Customers bolt their own grippers to the end of our robot arm, so its last piece must offer the standard face ISO 9409-1-50-4-M6: 63 mm outside, four M6 threads on a 50 mm circle, a 31.5 mm centring recess and a 6 mm pin hole on that circle, midway between two threads. Behind it lies the rim of a force sensor, 57 mm outside, with a 41 mm recess 1.5 mm deep for centring. Counting angles from the pin hole, counterclockwise as seen from the tool, four M3 screws come through this rim from behind on a 48.6 mm circle at 22.5°, 112.5°, 202.5° and 292.5° and reach 4.5 mm beyond it, and a 3 mm dowel stands 4 mm out of it at 67.5° on the same circle. From rim to tool face there is at most 10 mm. It has to pass 100 N and 19 N m and gets wiped with disinfectant; 3,000 a year.

The standard fixes the front and the sensor fixes the back, so the design lies in fitting both into a thin disc. I make it 8 mm thick. The centring recess goes 6.2 mm deep, and a 1 mm pilot on the back, 40.96 mm across, enters the sensor. That leaves a closed floor of 2.8 mm in the middle.

The M3 threads and the dowel's hole come from behind and stop at 5.3 mm, so the tool face stays clean and has nothing extra to seal. They sit 22.5° from the M6 threads, which keeps about 5 mm of metal between the M3 and M6 holes. With 19 N m of tilt the most loaded M3 screw sees about 19 / 0.0486 = 390 N.

The M6 holes and the pin hole stop 7 mm deep, on a flat floor of 1 mm. Holes right through would open onto the sensor's rim, which covers them by only 0.5 mm at its outer edge: disinfectant could creep through that joint into the sensor, and a customer's screw that goes in more than 8 mm would push the flange off the rim. With the floor closed, the joint needs no sealant. But the floor doesn't stop a screw that is too long: it shears at about π × 5 × 1 × 200 = 3100 N, and a tight M6 screw pushes with some 9000 N. So the manual must limit the customer's screws to 6.5 mm inside the flange.

It is turned from 6061, which gives recess and pilot their true diameters; then the holes are drilled, those for pin and dowel are reamed, and it is clear anodised against the disinfectant. The five holes in the tool face get their flat floors from an end mill, as a drill's point would pierce them, and the M6 threads are milled to within 0.5 mm of the floor, where a tap's lead has no room. The outer edge is chamfered by 0.4 mm.

The model, in build123d:

```python
"""Tool flange. ISO 9409-1-50-4-M6.

Z points out of the tool face, which lies at z = 51.2; the sensor's rim bears at z = 43.2. The pin hole is on +X.
"""

from math import cos, radians, sin
from build123d import *

TOOL_REACH = 92.1
PILOT_PLAY = 0.04
LEAD_IN = 0.4
DOWEL = 3
DOWEL_FIT = 0.02
SEAM_GAP = 0.4
BRIGHT_RIM = 1


class Module:
    """One size of the arm's joints. This flange takes only the radius r and the level seam from it."""

    def __init__(s, r, nose):
        s.r = r
        s.seam = -nose - SEAM_GAP - BRIGHT_RIM


SMALL = Module(r=31.5, nose=39.5)
TOOL_FACE = TOOL_REACH + SMALL.seam
TOOL_FLANGE, TOOL_BOLTS, TOOL_RECESS, TOOL_RECESS_DEPTH, TOOL_PIN = 8, 25, 31.5, 6.2, 6  # ISO 9409-1-50-4-M6
TOOL_HOLE_DEPTH = 7  # M6 and pin holes, flat-bottomed: leaves a floor of 1 over the sensor's rim
TOOL_BACK = TOOL_FACE - TOOL_FLANGE
TOOL_SEAT = 32
FLEX_PILOT = 20.5
FLEX_RIM_BOLTS = 24.3
FLEX_THREAD = 5.3
HUB_DOWEL_AT = 7.5
RIM_DOWEL_ANGLE = 67.5


def polar(radius, angle, z=0):
    return radius * cos(radians(angle)), radius * sin(radians(angle)), z


def circle_of(radius, count, z=0, start=None):
    """A bolt circle that straddles the X axis, unless it has a start angle."""
    return [polar(radius, (180 / count if start is None else start) + k * 360 / count, z) for k in range(count)]


def broken(points):
    """The corners of a half section; a third number chamfers that corner."""
    corners = []
    for k, point in enumerate(points):
        here = Vector(point[:2])
        beside = [Vector(points[(k + step) % len(points)][:2]) for step in (-1, 1)]
        corners += [here + (other - here).normalized() * point[2] for other in beside] if len(point) > 2 else [here]
    return [(corner.X, corner.Y) for corner in corners]


def half_section(points):
    """A sketch of (radius, z) corners, to be revolved about Z."""
    with BuildSketch(Plane.XZ) as sketch:
        Polygon(*broken(points), align=None)
    return sketch.sketch


def flexure_rim_bolts(z=0):
    return circle_of(FLEX_RIM_BOLTS, 4, z, start=22.5)


def flexure_dowels():
    """The middles of the sensor's two dowels; the second one stands in this flange."""
    return (HUB_DOWEL_AT, 0, TOOL_SEAT), polar(FLEX_RIM_BOLTS, RIM_DOWEL_ANGLE, TOOL_BACK)


def tool_flange_section():
    pilot, recess, floor = FLEX_PILOT - PILOT_PLAY / 2, TOOL_RECESS / 2, TOOL_FACE - TOOL_RECESS_DEPTH
    return [(0, TOOL_BACK - 1), (pilot, TOOL_BACK - 1, 0.3), (pilot, TOOL_BACK), (SMALL.r, TOOL_BACK), (SMALL.r, TOOL_FACE, LEAD_IN),
            (recess, TOOL_FACE, LEAD_IN), (recess, floor), (0, floor)]


with BuildPart() as flange:
    revolve(half_section(tool_flange_section()), Axis.Z)
    with Locations(*circle_of(TOOL_BOLTS, 4, TOOL_FACE)):
        Hole(6 / 2, TOOL_HOLE_DEPTH)
    with Locations((TOOL_BOLTS, 0, TOOL_FACE)):
        Hole(TOOL_PIN / 2, TOOL_HOLE_DEPTH)
    with Locations(*flexure_rim_bolts(TOOL_BACK)):
        Hole(3 / 2, FLEX_THREAD)
    with Locations(flexure_dowels()[1]):
        Hole((DOWEL + DOWEL_FIT) / 2, FLEX_THREAD)

result = flange.part
```
